- Job: end member of a walking robot's frame. It is also a foot, and rolls on a smooth indoor floor.
- Datum: its middle. Two side rods have their axes at ±153 mm; the foot may reach ±170 mm.
- Four brackets sit on it, all on the side towards the robot's centre. Their seats are arcs of 18 mm diameter that reach 67° either side of the crown. The seats cover 5 to 33.5 mm and 122 to 150.5 mm on each side of the middle.
- Each bracket has two 3.4 mm holes, 45° either side of its crown, at ±14 or ±131 mm. Each hole has an outside flat for an M3 nut. A 2 mm pin hole lies on the crown at ±8 or ±125 mm.
- The middle brackets carry a winch. A hard landing twists the bar with about 12 N·m.
- Four are needed a year.

The seats fix the outside at 18 mm, and a tube with a 1.5 mm wall keeps the foot light. It is sawn to 320 mm, which ends 7 mm beyond the rod axes.

The nuts sit outside, so the screw heads must go inside. Eight milled windows, each opposite a screw hole, let a 5.7 mm button head and its key through an opening of 21 × 7.5 mm. A 6 mm spot face gives each head a flat seat.

The windows weaken the tube against the 12 N·m twist. They are therefore only 1.8 mm deep, which just breaks through the wall, and the openings have R3 corners. Trimming the openings to 7.5 mm leaves an edge 0.7 mm thick where there would be a feather edge. I estimate 300 MPa there, to be tested: 6061 yields at about 275 MPa, so the tube is 7075-T6.

The windows face the floor side, so their ends are chamfered.

The model, in FreeCAD:

```python
"""Inner crossbar."""

import math
import FreeCAD as App
import Part
from FreeCAD import Vector

INNER_W = 320
TUBE_D, TUBE_WALL, TUBE_CHAMFER = 18, 1.5, 0.4
ROD_D = 10
ROD_INSET = 7  # rod axis to the end of the crossbar
WINDOW_L, WINDOW_DEEP, WINDOW_R = 22, 1.8, 1.5
OPENING_L, OPENING_W, OPENING_R = 21, 7.5, 3  # trims the feather edges inside each window to a land, with wide corners, as the winch twists the tube
WINDOW_CHAMFER, CHAMFER_ARC, CHAMFER_PAST = 0.5, 30, 0.2  # over each end of a window, on a flatter arc than the tube's, so that it runs out above the corners
SEAT_D = 6  # spot face for the screw head inside the tube
M3_CLEAR = 3.4
BRACKET_BACK = 6  # under the rod groove
SADDLE_ANGLE, SADDLE_SCREW = 45, WINDOW_L / 2
SADDLE_DOWEL = (2, 6)
SADDLE_DOWEL_AT = 17
CORNER_FACE = ROD_INSET + ROD_D / 2 + BRACKET_BACK  # end of the crossbar to the plane, inside the corner bracket, that its holes are measured from
WINCH_HALF = 25


def polar(r, angle):
    return r * math.cos(math.radians(angle)), r * math.sin(math.radians(angle))


def radial(angle, r, z):
    """A placement at radius r that faces away from the z axis."""
    along, out = Vector(0, 0, 1), Vector(*polar(1, angle), 0)
    return App.Placement(Vector(*polar(r, angle), z), App.Rotation(along, out.cross(along), out, "ZXY"))


def on_saddles(width, along):
    return [side * (face - along) for side in (-1, 1) for face in (WINCH_HALF, width / 2 - CORNER_FACE)]


def dowel_holes(width):
    return [radial(180 + SADDLE_ANGLE, TUBE_D / 2, z) for z in on_saddles(width, SADDLE_DOWEL_AT)]


def both_sides(side):
    return [*side, *[(-x, y) for x, y in reversed(side)]]


def rounded_box(length, width, height, corner, radius, along):
    """A box with its four edges of length along rounded."""
    box = Part.makeBox(length, width, height, corner)
    return box.makeFillet(radius, [e for e in box.Edges if abs(e.Length - along) < 1e-6])


width = INNER_W

inside = TUBE_D / 2 - TUBE_WALL
base = Vector(0, 0, -width / 2)
bar = Part.makeCylinder(TUBE_D / 2, width, base).cut(Part.makeCylinder(inside, width, base))
ends = [e for e in bar.Edges if isinstance(e.Curve, Part.Circle)]
bar = bar.makeChamfer(TUBE_CHAMFER, ends)
bar = bar.rotated(Vector(0, 0, 0), Vector(0, 0, 1), 270)

# cutters of one window: x along the tube, z out of it, origin on its surface
recess = rounded_box(WINDOW_L, TUBE_D, 2 * WINDOW_DEEP, Vector(-WINDOW_L / 2, -TUBE_D / 2, -WINDOW_DEEP), WINDOW_R, TUBE_D)

profile = both_sides([(WINDOW_L / 2 + WINDOW_CHAMFER - depth, depth) for depth in (-WINDOW_CHAMFER, WINDOW_CHAMFER + CHAMFER_PAST)])
points = [Vector(x, 0, -depth) for x, depth in profile]
arc_centre = Vector(0, 0, -CHAMFER_ARC)
ring = Part.Face(Part.makePolygon(points + points[:1])).revolve(arc_centre, Vector(1, 0, 0), 360)
ring = ring.rotated(arc_centre, Vector(1, 0, 0), 180)  # seam clear of the tube

opening_deep = WINDOW_DEEP + TUBE_WALL
opening = rounded_box(OPENING_L, OPENING_W, opening_deep, Vector(-OPENING_L / 2, -OPENING_W / 2, -opening_deep), OPENING_R, opening_deep)

seat_deep = TUBE_D / 2 + inside
screw = Part.makeCylinder(M3_CLEAR / 2, TUBE_D + 1, Vector(0, 0, -TUBE_D - 1))
screw = screw.fuse(Part.makeCylinder(SEAT_D / 2, seat_deep, Vector(0, 0, -seat_deep)))

windows = [radial(a, TUBE_D / 2, z) for a in (0, 2 * SADDLE_ANGLE) for z in on_saddles(width, SADDLE_SCREW)]
for window in windows:
    for cutter in (recess, ring, opening, screw):
        bar = bar.cut(cutter.transformed(window.toMatrix()))

dowel = Part.makeCylinder(SADDLE_DOWEL[0] / 2, 4 * TUBE_WALL, Vector(0, 0, -2 * TUBE_WALL))
for hole in dowel_holes(width):
    bar = bar.cut(dowel.transformed(hole.toMatrix()))

result = bar.removeSplitter()
Part.show(result)
```
